- The lower leg of a walking robot: hangs from two links and stands on the floor. It gets knocked, and must come off with hand tools.
- Datum: the upper pivot. The second pivot is 49.5 mm down, and the floor contact about 211 mm down.
- Both links are 6.1 mm thick and 9.5 mm wide, and come from the inner side. Each turns on a sleeve 7.45 mm long that an M4 × 16 countersunk screw must clamp.
- The upper link closes from 69° to 29° against this part's length, and the lower one from 81° to 48°.
- The foot is an M4 × 8 button-head screw that can be replaced.
- Loads at the foot: 22 N upward walking; 110 N upward if the lift drive stalls; 17 N fore and aft if the swing drive stalls.
- 120 a year, on hard dry floors. Low weight is wanted.

The links need a fork, and the floor needs only a slim leg. One bar of 6061-T6, 9.5 × 15.9 mm, gives both: full thickness at the pivots, then milled down to 7.9 mm from 67.5 mm on.

Each link enters its own slot, 7.5 mm wide, between cheeks of 4.2 mm. The screw is countersunk in one cheek and threads into the other, so two screws free the part. The upper slot runs to 21.5 mm below the pivot, because at 29° the link crosses the inner edge 18.5 mm down.

Holes of 5 mm at 9.5 mm pitch lighten the shank. Fore-and-aft bending is worst at the first: 17 N × 135 mm / 47.5 mm³ = 48 MPa, which 6061 bears easily.

Over the last 42 mm the bar tapers to 6.35 mm. An M4 thread, 9.5 mm deep, takes the foot screw in its end.

The model, in CadQuery:

```python
"""Shin. It lies along x: the upper pivot is at the origin, the foot toward +x, and the links come from -y."""

from math import radians, tan
import cadquery as cq

IN_1_4 = 6.35
IN_5_16 = 7.938
IN_3_8 = 9.525
IN_5_8 = 15.875
M4_CLEAR = 4.2
M4_SINK = 8
LEAD_IN = 0.3
LINK_HOLE_D = 5
HOLE_PITCH = IN_3_8
SLOT_W = 7.5
SHIN_W, SHIN_T, SHANK_T, SHIN_TIP_W = IN_3_8, IN_5_8, IN_5_16, IN_1_4
SHIN_TOP, SHIN_PIVOT, SHOULDER_X, TAPER_X, SHIN_END = -12, 49.5, 67.5, 166, 208.5
COVE_R = (SHIN_T - SHANK_T) / 2
SHIN_SLOTS = ((-10, 21.5), (40, 63))
SHANK_HOLE_X = 75.5
TIP_Y = (SHIN_TIP_W - SHIN_W) / 2
SHIN_HOLES = {LINK_HOLE_D: [*[(k * SHIN_PIVOT / 5, 0) for k in (1, 2, 3, 4, 6)], *[(SHANK_HOLE_X + k * HOLE_PITCH, 0) for k in range(11)]],
              4: [(SHANK_HOLE_X + 11 * HOLE_PITCH, -0.5)], 3: [(SHANK_HOLE_X + 12 * HOLE_PITCH, -1)]}
TIP_THREAD, TIP_DRILL = 9.5, 12


def bore(*steps):
    """A drilled hole that goes down from z = 0: (diameter, depth) steps, and the drill's point."""
    points, top = [(0, 0)], 0
    for d, depth in steps:
        points += [(d / 2, -top), (d / 2, -depth)]
        top = depth
    points.append((0, -top - steps[-1][0] / 2 / tan(radians(59))))
    return cq.Workplane("XZ").polyline(points).close().revolve(360, (0, 0), (0, 1))


SHIN_PIVOTS = [(0, 0), (SHIN_PIVOT, 0)]

half = SHIN_W / 2
shin = (
    cq.Workplane("XY")
    .polyline([(SHIN_TOP, -half), (SHIN_END, -half), (SHIN_END, SHIN_TIP_W - half), (TAPER_X, half), (SHIN_TOP, half)])
    .close()
    .extrude(SHIN_T / 2, both=True)
)

coves = (
    cq.Workplane("XZ")
    .pushPoints([(SHIN_END, SHIN_T / 2), (SHIN_END, -SHIN_T / 2)])
    .slot2D(2 * (SHIN_END - SHOULDER_X), 2 * COVE_R)
    .extrude(SHIN_W, both=True)
)
shin = shin.cut(coves)
for low, high in SHIN_SLOTS:
    slot = cq.Workplane("XZ").center((low + high) / 2, 0).slot2D(high - low, SLOT_W).extrude(SHIN_W, both=True)
    shin = shin.cut(slot)

slot_mouths = cq.selectors.BoxSelector(
    (SHIN_TOP + 1, -half - 1, -SLOT_W / 2 - 1), (SHOULDER_X - 1, -half + 1, SLOT_W / 2 + 1)
)
shin = shin.faces("<Y").edges(slot_mouths).chamfer(LEAD_IN)

top_plane = cq.Workplane("XY", origin=(0, 0, SHIN_T / 2))
for d, places in SHIN_HOLES.items():
    shin = shin.copyWorkplane(top_plane).pushPoints(places).hole(d)
shin = shin.copyWorkplane(top_plane).pushPoints(SHIN_PIVOTS).hole(4)
shin = shin.copyWorkplane(top_plane).pushPoints(SHIN_PIVOTS).cskHole(M4_CLEAR, M4_SINK, 90, SHIN_T / 2)

tip_hole = bore((4, TIP_THREAD), (3.3, TIP_DRILL))
shin = shin.cut(tip_hole.rotate((0, 0, 0), (0, 1, 0), 90).translate((SHIN_END, TIP_Y, 0)))

result = shin
```
